Cover the power connections on top of a servo motor's frame. Datum: centre of a flat seat, 36.3 wide (x) and 25.4 long (y, to the rear).
- Two M2.5 tapped holes at (±12.5, 0); pan heads 5 mm across.
- A 1.5 mm gasket lies under the rim, to be squeezed to 1.15.
- A 7 mm lead leaves to the front, its centre 5 above the seat.
- On the lead: a rubber bushing, 10.2 x 12.1 x 3.5 free, to be squeezed on all sides, and behind it a hexagonal ferrule, 8.4 across flats and 3 long, to be held against pull, push and twist.
- Behind these: phase wires rising through a plugged window at y = 5.4 to 10.6, an earth terminal at (12.5, 7.25), and 30 mm of spare earth core.
- Height: 18 mm at most. The frame reaches about 104 °C; IP65. 50,000 a year.

One moulding can close the box, squeeze the seals and hold the lead, so the cap is injection-moulded in PBT-GF30, which stands the frame's heat. It is 35.2 x 24 mm, 13 high, with 1.6 mm walls and drafted sides.

Inside, a saddle forms two pockets. The first, 9.8 wide and 5 long under an 11.4 mm ceiling, squeezes the bushing and leaves it room to bulge lengthwise. The second is 8.7 wide and 3.3 long and takes the ferrule by its flats. The lead's way through the walls is 7.1 mm wide, so the ferrule can't follow a pull.

The saddle ends near the middle, which leaves the rear half free for the wires and the loop of earth core.

The screw heads sit 4 mm above the seat in recesses open to the sides, which draw straight from the mould. Collars 4.6 mm in diameter reach down 1.15 mm to the metal: they set the gasket's squeeze and take the screws' force.

The part in CadQuery (millimetres):

```python
"""Power cap."""

import math
import cadquery as cq

M25_CLEAR = 2.9
GASKET_GAP = 1.15
STOP_D = 4.6
CAP_W = 35.2
CAP_L = 24
CAP_H = 13
CAP_TOP_W = 29.2
CAP_KNEE = 7
CAP_WALL = 1.6
CAP_SCREW_X, CAP_RECESS_W, CAP_BOSS_W, CAP_SEAT, CAP_CABLE_H = 12.5, 5.6, 8.2, 4, 5
SADDLE_GAP, SADDLE_L, SADDLE_WALL = 9.8, 5, 1.2
FERRULE_WALL = 0.7
FERRULE_PLAY = 0.15
POWER_FERRULE_L = 3
POWER_D = 7


def slope(height, angle=1):
    return height * math.tan(math.radians(angle))


def rounded_rect(width, length, radius):
    return cq.Sketch().rect(width, length).vertices().fillet(radius).reset()


def screw_slots(z, width, length=10):
    """U-shaped pockets whose round ends lie about the screws and which run out to the sides."""
    x = CAP_SCREW_X + length / 2
    return (
        cq.Workplane("XY", origin=(0, 0, z))
        .pushPoints([(x, 0), (-x, 0)])
        .slot2D(length + width, width)
        .extrude(CAP_H, taper=-1)
    )


CAP_SPOTS = [(CAP_SCREW_X, 0), (-CAP_SCREW_X, 0)]  # each screw
BUSHING_Y = CAP_WALL - CAP_L / 2  # the saddle leaves the squeezed rubber room behind it
FERRULE_Y = BUSHING_Y + SADDLE_L + SADDLE_WALL
SADDLE_END = FERRULE_Y + POWER_FERRULE_L + 2 * FERRULE_PLAY + SADDLE_WALL


def cap_body(wall):
    """The cap's outside, or with a wall its inside; z = 0 is its seat on the frame, and the lead leaves toward -y."""
    rows = [
        (GASKET_GAP, CAP_W - 2 * slope(0)),
        (CAP_KNEE - 0.25 * wall, CAP_W - 2 * slope(CAP_KNEE)),
        (CAP_H - wall, CAP_TOP_W + 0.75 * wall),
    ]
    sections = [
        rounded_rect(width - 2 * wall, CAP_L - 2 * (wall + slope(z - GASKET_GAP)), 0.8).moved(
            cq.Location(cq.Vector(0, 0, z))
        )
        for z, width in rows
    ]
    return cq.Workplane("XY").placeSketch(*sections).loft(ruled=True).faces(">Z").edges().fillet(0.5)


def cap_notch():
    """The lead's way through the front wall and the saddle."""
    r = POWER_D / 2 + 0.05
    return (
        cq.Workplane("XZ", origin=(0, -CAP_L / 2 - 1, 0))
        .moveTo(-r, CAP_CABLE_H)
        .threePointArc((0, CAP_CABLE_H + r), (r, CAP_CABLE_H))
        .lineTo(r + 0.15, GASKET_GAP)
        .lineTo(-r - 0.15, GASKET_GAP)
        .close()
        .extrude(-(CAP_L / 2 + SADDLE_END + 2))
    )


def cap_saddle():
    """Saddle with two pockets: one for the bushing, and one that holds the ferrule against pull, push and twist."""
    ferrule_l = POWER_FERRULE_L + 2 * FERRULE_PLAY
    saddle = (
        cq.Workplane("XY", origin=(0, BUSHING_Y, GASKET_GAP))
        .placeSketch(rounded_rect(SADDLE_GAP + 2 * SADDLE_WALL, 2 * (SADDLE_END - BUSHING_Y), 1.2))
        .extrude(CAP_H, taper=-0.6)
    )
    bushing = (
        cq.Workplane("XY", origin=(0, BUSHING_Y, GASKET_GAP))
        .rect(SADDLE_GAP, 2 * SADDLE_L)
        .extrude(CAP_H, taper=0.6)
    )
    ferrule = (
        cq.Workplane("XY", origin=(0, FERRULE_Y + ferrule_l / 2, GASKET_GAP))
        .placeSketch(rounded_rect(POWER_D + 2 * (FERRULE_WALL + FERRULE_PLAY), ferrule_l, 0.25))
        .extrude(CAP_H, taper=0.6)
    )
    return saddle.cut(bushing).cut(ferrule)


def cap_room():
    """What the mould's core forms inside the cap."""
    return (
        cap_body(CAP_WALL)
        .cut(screw_slots(GASKET_GAP, CAP_BOSS_W))  # bosses round the screw recesses
        .cut(cap_saddle())
        .union(cap_notch())
    )


cap = cap_body(0).cut(cap_room())
cap = (
    cap.edges("|Y")
    .edges(
        cq.selectors.BoxSelector(
            (-POWER_D / 2 - 0.3, -CAP_L / 2 - 1, GASKET_GAP - 0.1),
            (POWER_D / 2 + 0.3, BUSHING_Y, GASKET_GAP + 0.1),
        )
    )
    .fillet(0.5)  # the notch's feet
)

stops = cq.Workplane("XY").pushPoints(CAP_SPOTS).circle(STOP_D / 2).extrude(GASKET_GAP)
screw_hole = cq.Solid.makeCone(M25_CLEAR / 2, M25_CLEAR / 2 + 0.06, CAP_SEAT)
screw_holes = cq.Workplane("XY").pushPoints(CAP_SPOTS).eachpoint(lambda loc: screw_hole.moved(loc), True)

result = cap.cut(screw_slots(CAP_SEAT, CAP_RECESS_W - 0.2)).union(stops).cut(screw_holes)
```
